In a telescoping lift this part is a side wall of the moving column, carrying one guide rail and the ball screw that raises an inner ram. Measure forward from the column's back, sideways from its middle and up from its floor: the 12 mm back plate ends 220 mm out, floor and top plates lie at 0 and 539 mm, and the front cover is at 135 mm. The size 20 rail, 500 mm long with M5 holes every 60 mm, seats 48 mm forward and 183 mm out, its lowest hole at 15 mm; the ram's carriages reach 205 mm out. The screw, 112 mm forward and 181 mm out, hangs in a bracket 45 mm wide with its underside at 455 mm, and pulls 2.1 kN. A belt at 522 mm, a grease gun at 235 mm and cables at the back, at 14 and 476 mm, must pass the wall. The screw's motor, 67.3 mm forward and 276 mm out, hangs outside from a ledge with its top at 500 mm; the ledge, the frame of the motor's hood and a cable duct are screwed to the wall. 200 a year.

The constant L shape suits an extrusion: a 14 mm web forms the wall, and a foot 50 mm wide and 38 mm deep lies on the back plate. The web's inner face is 206 mm out, 1 mm clear of the carriages. Sawn 6063 needs little milling, while a solid block would mostly become chips.

An extruded face is not straight enough for a rail, so its seat is milled 2 mm deep, with a shoulder along one side. Nine M6 screws hold the foot, and two 6 mm dowels, 300 mm apart, fix the post's position.

The screw's bracket stands on a step milled 2 mm into the web. The pull of 2.1 kN on 45 x 2 mm is 23 MPa, so the bracket's screws don't carry it in shear.

Windows of 61 x 22 mm and 60 x 50 mm let through belt and grease gun. Two notches at the back pass cables.

The part in CadQuery (millimetres):

```python
"""Moving far post. The origin is at the column's back, middle and floor; forward is -x, sideways is y and up is z."""

from math import asin, cos
import cadquery as cq

COLUMN_HALF, COLUMN_H = 220, 539  # height between floor plate and top plate
BACK_T, WEB_T = 12, 14
WEB_IN, WEB_MID = COLUMN_HALF - WEB_T, COLUMN_HALF - WEB_T / 2
POST_SCREW_Y = 197.5
FRAME_SHEET = 2
RAIL_W = 20
RAIL_H = 17.5
RAIL_PITCH = 60
RAIL_SINK = 8.5
RAIL_Z = 255
BRACKET_Z = 455
LIFT_MOTOR_Z = 500
BELT_WINDOW_Z = (511, 533)
LEDGE_D = 20
POST_FILLET = 2
SERRATED_T = 0.5
MOVING_D = 138
MOVING_FLOOR = 18
MOVING_TOP = 10
FRONT_T = 3
MOVING_FRONT = FRONT_T - MOVING_D
MOVING_FOOT, MOVING_RAIL, MOVING_SCREW, MOVING_REACH = (-50, 170), (-48, 183), (-112, 181), 56
MOVING_ACCESS = (-61.5, 235)
DOWEL_D, DOWEL_L, DOWEL_SUNK, DOWEL_GRIP = 6, 16, 5, 0.02
DUCT_D = 21.5
SADDLE_BASE = 3
DUCT_NOTCH = (-36, (0, 28))
SENSOR_NOTCH = (-26, (468, 484))
BELT_PITCH = 5
PITCH = {3: 0.5, 4: 0.7, 5: 0.8, 6: 1}  # metric coarse threads

MOVING_BELT_L, MOVING_BELT_TEETH = 330, 24  # both pulleys alike
MOVING_BELT_SPAN = (MOVING_BELT_L - MOVING_BELT_TEETH * BELT_PITCH) / 2
MOVING_BELT_TURN = asin((COLUMN_HALF + MOVING_REACH - MOVING_SCREW[1]) / MOVING_BELT_SPAN)
MOVING_MOTOR_X = round(MOVING_SCREW[0] + MOVING_BELT_SPAN * cos(MOVING_BELT_TURN), 1)
MOVING_RIM = [(-100, WEB_MID), (-43, WEB_MID), (-42, 177)]


def about(middle, size):
    return middle - size / 2, middle + size / 2


def block(x, y, z, corner=0):
    """A block over three spans, its edges along y rounded."""
    solid = cq.Workplane("XY", origin=(x[0], y[0], z[0])).box(x[1] - x[0], y[1] - y[0], z[1] - z[0], centered=False)
    return solid.edges("|Y").fillet(corner) if corner else solid


def tap(part, face, points, d, length, grip=0, sink=0):
    """Blind tapped holes along the normal of face: the thread past the screw's tip and the core hole past the thread."""
    pitch = PITCH[d]
    depth = sink + length + 1.5 * pitch - grip
    thread = face.pushPoints(points).circle(d / 2).extrude(depth)
    core = face.pushPoints(points).circle((d - pitch) / 2).extrude(depth + 2 * pitch)
    return part.cut(thread).cut(core)


# Planes that look into the material
back = cq.Workplane("ZY", origin=(-BACK_T, 0, 0))  # points (z, y)
front = cq.Workplane("YZ", origin=(MOVING_FRONT, 0, 0))  # points (y, z)
seat = cq.Workplane("YZ", origin=(MOVING_RAIL[0], 0, 0))  # points (y, z)
top = cq.Workplane("YX", origin=(0, 0, COLUMN_H))  # points (y, x)
bottom = cq.Workplane("XY")
side = cq.Workplane("XZ", origin=(0, COLUMN_HALF, 0))  # points (x, z)

# An L: the web is the column's side, the foot lies on the back plate
part = (
    cq.Workplane("XY")
    .moveTo(-BACK_T, MOVING_FOOT[1])
    .lineTo(MOVING_RAIL[0], MOVING_FOOT[1])
    .lineTo(MOVING_RAIL[0], MOVING_RAIL[1] + RAIL_W / 2)  # seat and shoulder of the rail
    .lineTo(MOVING_FOOT[0], MOVING_RAIL[1] + RAIL_W / 2)
    .lineTo(MOVING_FOOT[0], WEB_IN - POST_FILLET)
    .tangentArcPoint((MOVING_FOOT[0] - POST_FILLET, WEB_IN), relative=False)
    .lineTo(MOVING_FRONT, WEB_IN)
    .lineTo(MOVING_FRONT, COLUMN_HALF)
    .lineTo(-BACK_T, COLUMN_HALF)
    .close()
    .extrude(COLUMN_H)
)

# Rail screws, dowels, and the screws of the back, top, floor and front plates
part = tap(part, seat, [(MOVING_RAIL[1], RAIL_Z + RAIL_PITCH * k) for k in range(-4, 5)], 5, 16, RAIL_H, RAIL_SINK)
part = part.cut(
    cq.Workplane("ZY")
    .pushPoints([(z, POST_SCREW_Y) for z in (124, 424)])
    .circle((DOWEL_D - DOWEL_GRIP) / 2)
    .extrude(DOWEL_SUNK + DOWEL_L + 3)
)
part = tap(part, back, [(514 - 60 * k, POST_SCREW_Y) for k in range(9)], 6, 20, BACK_T, 6.5)
part = tap(part, top, [(y, x) for x, y in MOVING_RIM], 5, 12, MOVING_TOP, 5.5)
part = tap(part, bottom, MOVING_RIM[:2], 5, 20, MOVING_FLOOR, 7)
part = tap(part, front, [(WEB_MID, 20 + 160 * k) for k in range(4)], 3, 10, FRONT_T)

# Windows and notches
part = (
    part
    .cut(block((MOVING_FRONT - 10, MOVING_SCREW[0] + 28), (WEB_IN, WEB_IN + 2), (BRACKET_Z, COLUMN_H + 10), 5.5))  # step under the screw bracket
    .cut(block((-127, -66), (WEB_IN, COLUMN_HALF), BELT_WINDOW_Z, 5.5))
    .cut(block((-120, -60), (WEB_IN, COLUMN_HALF), about(MOVING_ACCESS[1], 50), 6))  # for the grease gun, under the cable duct
)
for x, z in (DUCT_NOTCH, SENSOR_NOTCH):
    part = part.cut(block((x, 0), (MOVING_FOOT[1], COLUMN_HALF), z))

# Cable tie saddles
saddles = [(x, z) for z in (75, 195, 315) for x in (-18, -31, -100)] + [(-64, 36)]
part = tap(part, side, saddles, 3, 8, SADDLE_BASE)

# Screw bracket, counterbored from outside
outside = cq.Workplane("ZX", origin=(0, COLUMN_HALF, 0))  # points (z, x)
part = (
    part.copyWorkplane(outside)
    .pushPoints([(462, x) for x in about(MOVING_SCREW[0], 30)])
    .cboreHole(6.6, 11, 6.5)
)
part = (
    part.copyWorkplane(outside)
    .pushPoints([(476, MOVING_SCREW[0])])  # takes the pull of the overhung load
    .cboreHole(5.5, 10, 7.5)
)

# Earth point, motor ledge, frame and cable duct
part = tap(part, side, [(-80, 145)], 4, 6, SERRATED_T)
part = part.cut(
    side.pushPoints([(MOVING_MOTOR_X + x, LIFT_MOTOR_Z - 18) for x in (-14, 14)])
    .circle(6 / 2)
    .extrude(WEB_T + POST_FILLET)
)
part = tap(part, side, [(x, z) for x in (-118, -42) for z in (360, 440)], 4, 10, FRAME_SHEET)
part = tap(part, side, [(x, z) for x in (-122, -50) for z in (20, 269)], 4, 30, DUCT_D)

result = part
```
